This arm carries the mast of a neck-traction unit out from the end of a couch, and leads its cord. Measure from the mounting flange's face, along the arm's axis. A 3 mm cord enters 15.5 mm below the axis, turns round a pulley 36 mm in diameter at 170 mm, and rises at 185.5 mm into a 35 mm square socket centred at 176.5 mm. The pulley's axle is a 10 mm measuring pin across the arm. An M5 bolt, 15.5 mm beyond and 15.5 mm below the pin, locks it. The pin's 4 mm lead comes out through the side at 100 mm. A ribbed plastic plug, 10 mm deep, closes the arm's free end and keeps fingers from the pulley. The cord pulls with up to 240 N at a point 717 mm above the axis. The unit stands in dry rooms; 200 a year.

The cord and pulley should run inside the arm, out of reach of fingers, so the arm is a square tube. At 50 x 50 x 3 mm the inside is 44 mm, which leaves 4 mm round the pulley.

A level pull gives 240 N × 0.717 m = 172 N m. On a section modulus of 7,790 mm³, with the tube's rounded corners, that is 22 MPa, so S235 is ample.

The tube is sawn to 210 mm, which carries it past the whole socket. The 10.1 mm pin hole goes through both side walls at mid-height, where bending stress is least. The locking bolt has a 5.5 mm hole through both walls; it passes so close to the pulley that it also keeps the cord in its groove.

A 12 mm hole in the top lets the cord out. A 10 mm hole in one side takes a grommet for the lead.

CAD program (build123d, mm):

```python
"""Mast arm."""

from build123d import *

PY = (0, 1, 0)
NY = (0, -1, 0)
NZ = (0, 0, -1)
ON_BASE = (Align.CENTER, Align.CENTER, Align.MIN)
CLEAR = {3: 3.4, 4: 4.5, 5: 5.5, 6: 6.6, 8: 9}  # clearance holes
CORD_HOLE = 12
GROMMET_HOLE = 10
SKIN = 3
BODY_X = 933
TUBE = 40
LEG_X = BODY_X - SKIN - TUBE / 2
ARM = 50
ARM_WALL = 3
HEAVY_T = 8
MAST_X = 1122
MAST_ARM_L = 210
SEAT_X = LEG_X + TUBE / 2 + HEAVY_T
ROD_HOLE = 10.1
PULLEY_X = MAST_X - 6
PULLEY_ROOT = 28
CORD_D = 3
PULLEY_R = (PULLEY_ROOT + CORD_D) / 2
PIN_LEAD_X = PULLEY_X - 70
KEEPER_AT = 15.5


def holes(d, depth, along, *spots):
    """Holes that start at the spots and go along a direction."""
    with Locations(*[Plane(spot, z_dir=along).location for spot in spots]):
        Cylinder(d / 2, depth, align=ON_BASE, mode=Mode.SUBTRACT)


def box_section(plane, w, h, wall):
    with BuildSketch(plane) as s:
        RectangleRounded(w, h, 2 * wall)
        RectangleRounded(w - 2 * wall, h - 2 * wall, wall, mode=Mode.SUBTRACT)
    return s.sketch


start = SEAT_X + HEAVY_T
with BuildPart() as p:
    extrude(box_section(Plane.YZ, ARM, ARM, ARM_WALL), MAST_ARM_L)
    holes(ROD_HOLE, ARM, PY, (PULLEY_X - start, -ARM / 2, 0))
    holes(CLEAR[5], ARM, PY, (PULLEY_X + KEEPER_AT - start, -ARM / 2, -KEEPER_AT))
    holes(CORD_HOLE, ARM_WALL, NZ, (PULLEY_X + PULLEY_R - start, 0, ARM / 2))
    holes(GROMMET_HOLE, ARM_WALL, NY, (PIN_LEAD_X - start, ARM / 2, 0))

result = p.part
```
